A folding stay holds a box lid open. It needs one bracket on the body wall and an identical one, upside down, on the lid wall: 40,000 a year.

Use the pivot as datum. The wall's rim is 7 mm away on one side; on the other, 17.5 mm are free. The wall is 6 mm MDF under a 0.5 mm cover. Round the bracket the wall carries a 2.5 mm lining, which can be cut out to suit, and the moving link must pass 1 mm above that lining.

The pivot is a rivet with a 3.5 mm tail, set in the bracket. The link is 12 mm wide. Folded, it lies nearly parallel to the rim, leaning 5 degrees towards it.

With the lid pushed too far, the link pulls with 181 N, 40 degrees from the rim's direction and towards the rim, up to 6.8 mm off the wall.

The pull is carried by thin MDF, so I spread it over four 3 mm screws in a long plate. The bracket is 70 x 18 mm, stamped from 1.5 mm DC01 steel and nickel-plated.

The top of its middle stands 3.5 mm off the wall, between 30 degree slopes: 2.5 mm for the lining and 1 mm of clearance. The flat there is about 11 mm long and carries the pivot in a 3.7 mm hole. Both feet lie flat on the wall.

The screw holes are 3.4 mm, at ±15 and ±30 mm along the plate. They are 8.5 mm from the pivot, away from the rim, so the folded link doesn't cover the heads. Each screw takes 181 / 4 = 45 N on average. The offset of the row raises the worst one to 57 N in shear, and the link's height off the wall adds about 25 N of pull-out.

The hole pattern is symmetrical, so the same part serves body and lid.

The model, in CadQuery:

```python
"""Stay bracket. Both feet are screwed flat to the wall; the bridge between them carries a link clear of the liner."""

from math import radians, tan
import cadquery as cq

SKIN = 0.5  # the wall's cover, and the cloth on both faces of the lining
LINER_CARD = 1.5
LINER = LINER_CARD + 2 * SKIN
STAY_RISE = 7
LINK_T = 1.5
LINK_PLAY = 0.2
JOURNAL_TAIL = 3.5
BRACKET_L, BRACKET_W, BRACKET_R = 70, 18, 4  # as thick as the links
BRACKET_Z, STAY_SCREW_Z = 11, 15.5  # from the wall's rim: its middle, and its screws clear of the folded links
BRACKET_HOLE, BRACKET_HOLES = 3.4, (-30, -15, 15, 30)
BRIDGE_L, BRIDGE_SLOPE = 12, 30  # its raised middle
STAY_CLEAR = 1  # from the liners
BRIDGE_H = LINER + STAY_CLEAR

middle = BRACKET_Z - STAY_RISE  # from the pivot, y away from the rim
run = (BRIDGE_H - LINK_T) / tan(radians(BRIDGE_SLOPE))
mitre = LINK_T / 2 * tan(radians(BRIDGE_SLOPE / 2))

# right half of the strip's upper and lower sides, from the middle outwards
upper = [(BRIDGE_L / 2 + mitre, BRIDGE_H), (BRIDGE_L / 2 + run + mitre, LINK_T), (BRACKET_L / 2, LINK_T)]
lower = [(BRIDGE_L / 2 - mitre, BRIDGE_H - LINK_T), (BRIDGE_L / 2 + run - mitre, 0), (BRACKET_L / 2, 0)]
profile = [(-x, z) for x, z in upper[::-1]] + upper + lower[::-1] + [(-x, z) for x, z in lower]

# the insides of the bends, clear of the strip's ends
inside = cq.selectors.BoxSelector(
    (-BRACKET_L / 4, middle - 1, LINK_T / 2),
    (BRACKET_L / 4, middle + 1, BRIDGE_H - LINK_T / 2),
)

holes = (
    cq.Workplane("XY")
    .circle((JOURNAL_TAIL + LINK_PLAY) / 2)
    .pushPoints([(x, STAY_SCREW_Z - STAY_RISE) for x in BRACKET_HOLES])
    .circle(BRACKET_HOLE / 2)
    .extrude(BRIDGE_H)
)

bracket = (
    cq.Workplane("XZ", origin=(0, middle + BRACKET_W / 2, 0))
    .polyline(profile)
    .close()
    .extrude(BRACKET_W)
    .edges("|Y and (>Z or <Z) and (not (>X or <X))")
    .fillet(2 * LINK_T)
    .edges("|Y")
    .edges(inside)
    .fillet(LINK_T)
    .edges("|Z")
    .fillet(BRACKET_R)
    .cut(holes)
)

result = bracket
```
